This air-cylinder barrel holds pressure, guides the piston and bolts to a machine. Depths run from its front face; angles run anticlockwise from the right, seen there.
- Piston: 19.9 mm, in a 20 mm H9 bore; stops at 47.5 mm. Its seal works between 20.2 and 43.1 mm. It carries a 19.4 mm magnet.
- Collar: 21.92 mm, from 2.5 to 7.35 mm, with an O-ring at 4.5 to 5.8 mm; held by a DIN 472 22 x 1 ring at 1.5 mm.
- M5 ports at 180°, 10.5 and 46 mm deep.
- Two M5 ISO 4762 screws from either end, heads sunk, 18 mm from the axis at 45° and 225°.
- Adjustable magnetic switches at -45°, each held by an M3 screw and DIN 562 nut.
- Proof pressure 1.5 MPa; estimated stop blows 2.9 kN forward, 4.3 kN rearward.
- Room: 40 mm square, 57 mm long.
- 50,000 a year.

The switches need a flat face and a nut channel along the whole stroke, so I put both into an extrusion; 50,000 a year carries the die. Aluminium 6063-T6 extrudes well and takes hard anodising for the sliding seal.

The outline is 36 mm square. The corner at -45° is cut off 13.2 mm from the axis, which leaves 3.2 mm of wall between switch and bore. The rail stands on this slope, inside the square.

The bore is blind, with a 4 mm rear wall, so there is no rear joint to leak. At the bottom it is relieved to 20.4 mm as run-out for the hone, beyond the seal's travel, and the rear port opens there. Each port narrows to a 1.5 mm drilling.

The collar's seat is 22 mm, with a 23 x 1.1 mm ring groove. Leads of 20 degrees protect the seals on their way in. Counterbores 7 mm deep at both ends sink the screw heads.

The part in CadQuery (millimetres):

```python
"""Body."""

from math import radians, tan
import cadquery as cq

BORE = 20  # H9, honed and hard anodised
STROKE = 20
EDGE = 0.3  # lead-in chamfers
ROOT_R = 0.4  # at turned shoulders
SEAT_R = 0.2  # at the bottom of the collar's seat
SEAL_LEAD = 20  # degrees, where a seal enters a bore
BODY_W = 36
BODY_L = 31.5 + STROKE
CORNER_D = 47
PROFILE_R = 0.4
RAIL_ANGLE = -45
SLOPE_AT = 13.2  # from the axis to the face that the switches lie on
RAIL_W, RAIL_H = 8, 6.5
CHANNEL_W, CHANNEL_H = 5.8, 3.1  # for an M3 square nut, DIN 562
RAIL_LIP, RAIL_SLIT = 1.2, 3.2
MOUNT_PCD, MOUNT_ANGLE = 36, 45
MOUNT_D, CBORE_D = 5.5, 9  # for ISO 4762 M5
CBORE_EDGE = 0.2
CBORE_DEPTH = 7  # at both ends
SEAT_D = 22
MOUTH_LEAD = 0.7
SEAT_DEPTH, BORE_LEAD = 7.5, 1.5
REAR_WALL = 4  # left solid: the bore is blind
BORE_DEPTH = BODY_L - REAR_WALL
RELIEF_D, RELIEF_W = 20.4, 2.4  # run-out for the hone, which the rear port opens into
RELIEF_RAMP = (RELIEF_D - BORE) / 2 / tan(radians(SEAL_LEAD))
M5 = 5
M5_CORE = 4.2
PORTS_AT = (10.5, BODY_L - 5.5)  # in the left side
PORT_THREAD, PORT_DEPTH, ORIFICE_D = 5.2, 6.5, 1.5
RING_AT = 1.5
RING_GROOVE_D, RING_GROOVE_W = 23, 1.1  # DIN 472


def rise(length, angle):
    return length * tan(radians(angle))


def body_profile():
    """The extrusion: a square with three rounded-off corners, and the rail in place of the fourth."""
    rail_top = SLOPE_AT + RAIL_H
    lip = rail_top - RAIL_LIP
    half = [
        (SLOPE_AT + BODY_W, BODY_W / 2),
        (SLOPE_AT, BODY_W / 2),
        (SLOPE_AT, RAIL_W / 2),
        (rail_top, RAIL_W / 2),
        (rail_top, RAIL_SLIT / 2),
        (lip, RAIL_SLIT / 2),
        (lip, CHANNEL_W / 2),
        (lip - CHANNEL_H, CHANNEL_W / 2),
    ]
    around_rail = (
        cq.Workplane("XY")
        .transformed(rotate=(0, 0, RAIL_ANGLE))
        .polyline(half + [(x, -y) for x, y in reversed(half)])
        .close()
        .extrude(-BODY_L)
    )
    return (
        cq.Workplane("XY")
        .rect(BODY_W, BODY_W)
        .extrude(-BODY_L)
        .intersect(cq.Workplane("XY").circle(CORNER_D / 2).extrude(-BODY_L))
        .cut(around_rail)
        .edges("|Z")
        .fillet(PROFILE_R)
    )


# Bore, collar seat and ring groove, with a lead-in at each edge that a seal meets
mouth_r = SEAT_D / 2 + rise(MOUTH_LEAD, SEAL_LEAD)
ring_end = RING_AT + RING_GROOVE_W
bore = (
    cq.Workplane("XZ")
    .lineTo(mouth_r, 0)
    .lineTo(SEAT_D / 2, -MOUTH_LEAD)
    .lineTo(SEAT_D / 2, -RING_AT)
    .lineTo(RING_GROOVE_D / 2, -RING_AT)
    .lineTo(RING_GROOVE_D / 2, -ring_end)
    .lineTo(mouth_r, -ring_end)
    .lineTo(SEAT_D / 2, -ring_end - MOUTH_LEAD)
    .lineTo(SEAT_D / 2, -SEAT_DEPTH + SEAT_R)
    .tangentArcPoint((-SEAT_R, -SEAT_R))
    .lineTo(BORE / 2 + rise(BORE_LEAD, SEAL_LEAD), -SEAT_DEPTH)
    .lineTo(BORE / 2, -SEAT_DEPTH - BORE_LEAD)
    # Relief at the bottom of the bore, beyond the piston seal's travel
    .lineTo(BORE / 2, RELIEF_W - BORE_DEPTH + RELIEF_RAMP)
    .lineTo(RELIEF_D / 2, RELIEF_W - BORE_DEPTH)
    .lineTo(RELIEF_D / 2, -BORE_DEPTH + ROOT_R)
    .tangentArcPoint((-ROOT_R, -ROOT_R))
    .lineTo(0, -BORE_DEPTH)
    .close()
    .revolve(360, (0, 0), (0, 1))
)
body = body_profile().cut(bore)

# Mounting holes, counterbored at both ends
body = (
    body.copyWorkplane(cq.Workplane("XY"))
    .polarArray(MOUNT_PCD / 2, MOUNT_ANGLE, 360, 2)
    .cboreHole(MOUNT_D, CBORE_D, CBORE_DEPTH)
    .copyWorkplane(cq.Workplane("XY", origin=(0, 0, -BODY_L)))
    .polarArray(MOUNT_PCD / 2, MOUNT_ANGLE, 360, 2)
    .circle(CBORE_D / 2)
    .cutBlind(CBORE_DEPTH)
)
body = (
    body.faces("<Z or >Z")
    .edges("%CIRCLE")
    .filter(lambda e: abs(e.radius() - CBORE_D / 2) < 1e-3)
    .chamfer(CBORE_EDGE)
)

# Ports, each with a drilling into its chamber
left_side = cq.Plane(origin=(-BODY_W / 2, 0, 0), xDir=(0, 1, 0), normal=(-1, 0, 0))
ports = [(0, depth) for depth in PORTS_AT]
body = (
    body.copyWorkplane(cq.Workplane(left_side))
    .pushPoints(ports)
    .cboreHole(M5_CORE, M5, PORT_THREAD, PORT_DEPTH)
    .pushPoints(ports)
    .hole(ORIFICE_D, BODY_W / 2)
    .faces("<X")
    .edges("%CIRCLE")
    .chamfer(EDGE)
)

result = body
```
